Servo motor shaft, 20,000 a year. z is 0 at the motor's flange face, positive toward the load; mm.

- Load: 22 h6 up to z 70, 8 x 7 key, 41 long, flush with the tip.
- Oil seal lip on 22, between z -1 and 6.
- Front bearing, 25 bore, z -4 to -19, located both ways; a 1.2 mm circlip fits in front.
- Rotor core with end rings, 30 bore, z -24 to -60, pressed on from the rear; the core has a 4.9 wide tab, 1.7 deep.
- Inertia disc, 26 bore, front face at -73.5, shrunk on.
- Rear bearing, 20 bore, z -91 to -105.
- Encoder hub, 10 bore, against a 0.5 mm shim on the end at -126, with an M3 screw.

A belt pulls 490 N at z 35, thrust is 196 N either way, peak torque 14.3 N m, top speed 3,000 rpm.

Everything slides on from one end or the other, so the diameters fall both ways from a 33 mm collar between z -19 and -24. The collar stops the front bearing on one side and the rotor's front ring on the other.

C45 is ample for strength: at the step from 22 to 25 mm the belt gives 490 N × 36 mm, or 17 MPa. It also hardens well, which the seal's track needs. The shaft is turned, milled, hardened there and ground between 60° centres. Grooves 2 mm wide and 0.3 mm deep at the seating shoulders let the wheel run out, so that pieces seat square.

The core's seat is 30.06 mm and the disc's 26.04 mm, for a press and a shrink fit. The hub's stub is 9.98 mm, a sliding fit, as the hub comes off. The load keyway is 4 mm deep, 45 mm long and open at the tip. The core's keyway is 5 mm wide and open toward the rear.

The part in OpenSCAD (millimetres):

```openscad
// Shaft.

$fn = 192;

PILOT_H = 6;
EDGE = 0.5;  // chamfer on turned edges and lead-ins
TOOL_NOSE = 0.4;  // radius left in turned corners
REAR_Z = -105;  // rear face of the rear bearing
M3 = [3, 2.5, 7.5, 9];  // thread, drill, depth of thread, depth of drill
DRILL_POINT = 140;
FRONT_BEARING = [25, 52, 15];  // 6205
REAR_BEARING = [20, 47, 14];  // 6204
FRONT_BEARING_Z = -4;  // its front face
FRONT_BEARING_END = FRONT_BEARING_Z - FRONT_BEARING[2];
REAR_BEARING_Z = REAR_Z + REAR_BEARING[2];
OIL_SEAL = [22, 40, 7];  // DIN 3760
SEAL_Z = PILOT_H - OIL_SEAL[2];
SHAFT_CLIP = [23.9, 1.3, 1.2];  // DIN 471
SHAFT_D = 22;
SHAFT_TIP_Z = 70;
TIP_CHAMFER = 1;
KEY = [8, 7, 41];
KEYWAY_L = 45;
KEYWAY_DEPTH = 4;
COLLAR_D = 33;
CORE_SEAT_D = 30;
DISC_SEAT_D = 26;
STUB_D = 10;
STUB_PLAY = 0.02;
STUB_Z = REAR_Z - 1;
SHAFT_END_Z = -126;
CORE_KEYWAY = [5, 2];  // width, depth
RELIEF = [2, 0.3];  // width and depth of the wheel's run-out at a shoulder
CENTRE_D = 5;  // mouth of the 60 degree centres
KEY_GRIP = 0.03;  // the keyway is 8 P9, the tight fit of DIN 6885
// interference of the shrunk inertia disc, and of the pressed core and balance rings
DISC_GRIP = 0.04;
CORE_GRIP = 0.06;
STACK_Z = -27;
BALANCE_T = 3;
COLLAR_Z = STACK_Z + BALANCE_T;
DISC_Z = -73.5;
eps = 0.01;

// How far a wall leans over a depth.
function lean(depth, degrees) = abs(depth) * tan(degrees);

// A tapped blind hole that enters at z = 0 and runs toward -z.
module tapped(size) {
    drill = size[1];
    thread = size[2];
    depth = size[3];
    point = lean(drill / 2, 90 - DRILL_POINT / 2);
    rotate_extrude()
        polygon([
            [0, eps], [size[0] / 2, eps], [size[0] / 2, -thread],
            [drill / 2, -thread], [drill / 2, -depth], [0, -depth - point]
        ]);
}

// A 60 degree centre with its mouth at z = 0.
module centre() {
    depth = lean(CENTRE_D / 2, 60);
    translate([0, 0, -depth])
        cylinder(h = depth + eps, r1 = 0, r2 = CENTRE_D / 2 + lean(eps, 30));
}

// A keyway along z with its floor at y; length is between the centres of its ends.
module keyway(y, z, length, width) {
    translate([0, y, z])
        rotate([-90, 0, 0])
            linear_extrude(SHAFT_D)
                hull()
                    for (side = [-1, 1])
                        translate([0, side * length / 2])
                            circle(d = width);
}

// diameter, z of the face, chamfer
SHAFT_FRONT = [
    [SHAFT_D, SHAFT_TIP_Z, TIP_CHAMFER],
    [FRONT_BEARING[0], SEAL_Z, EDGE],
    [COLLAR_D, FRONT_BEARING_END, EDGE]
];
SHAFT_REAR = [
    [STUB_D - STUB_PLAY, SHAFT_END_Z, EDGE],
    [REAR_BEARING[0], STUB_Z, EDGE],
    [DISC_SEAT_D + DISC_GRIP, REAR_BEARING_Z, 0.3],
    [CORE_SEAT_D + CORE_GRIP, DISC_Z, EDGE],
    [COLLAR_D, COLLAR_Z, 0.3]
];
// diameter of the floor, lower z, width
FRONT_GROOVES = [
    [SHAFT_CLIP[0], FRONT_BEARING_Z, SHAFT_CLIP[1]],
    [FRONT_BEARING[0] - 2 * RELIEF[1], FRONT_BEARING_END, RELIEF[0]]
];
REAR_GROOVES = [
    for (k = [1 : len(SHAFT_REAR) - 1])
        [SHAFT_REAR[k - 1][0] - 2 * RELIEF[1], SHAFT_REAR[k][1] - RELIEF[0], RELIEF[0]]
];
CORE_KEYWAY_END = DISC_Z - 1;

// The contour of a row of steps; way is the direction along z in which they rise.
function stepped(steps, way) = [
    for (k = [0 : len(steps) - 1])
        let (size = steps[k][0], z = steps[k][1], bevel = steps[k][2])
        each [
            if (k > 0)
                for (a = [0 : 10 : 90])
                    [steps[k - 1][0] / 2 + TOOL_NOSE * (1 - cos(a)), z - way * TOOL_NOSE * (1 - sin(a))],
            [size / 2 - bevel, z],
            [size / 2, z + way * bevel]
        ]
];

function reversed(list) = [for (i = [len(list) - 1 : -1 : 0]) list[i]];

// Half the section of the turned shaft (radius, z).
module turned_section() {
    difference() {
        polygon(concat(
            [[0, SHAFT_TIP_Z]],
            stepped(SHAFT_FRONT, -1),
            reversed(stepped(SHAFT_REAR, 1)),
            [[0, SHAFT_END_Z]]
        ));
        for (groove = concat(FRONT_GROOVES, REAR_GROOVES))
            translate([groove[0] / 2, groove[1]])
                square([COLLAR_D, groove[2]]);
    }
}

module shaft() {
    difference() {
        rotate_extrude()
            turned_section();

        translate([0, 0, SHAFT_TIP_Z])
            centre();

        // keyways for the load and for the rotor core, each open at its outer end
        keyway(SHAFT_D / 2 - KEYWAY_DEPTH, SHAFT_TIP_Z,
               2 * KEYWAY_L - (KEY[0] - KEY_GRIP), KEY[0] - KEY_GRIP);
        keyway(CORE_SEAT_D / 2 - CORE_KEYWAY[1], (STACK_Z + CORE_KEYWAY_END) / 2,
               STACK_Z - CORE_KEYWAY_END, CORE_KEYWAY[0]);

        translate([0, 0, SHAFT_END_Z])
            mirror([0, 0, 1]) {
                centre();
                tapped(M3);
            }
    }
}

shaft();
```
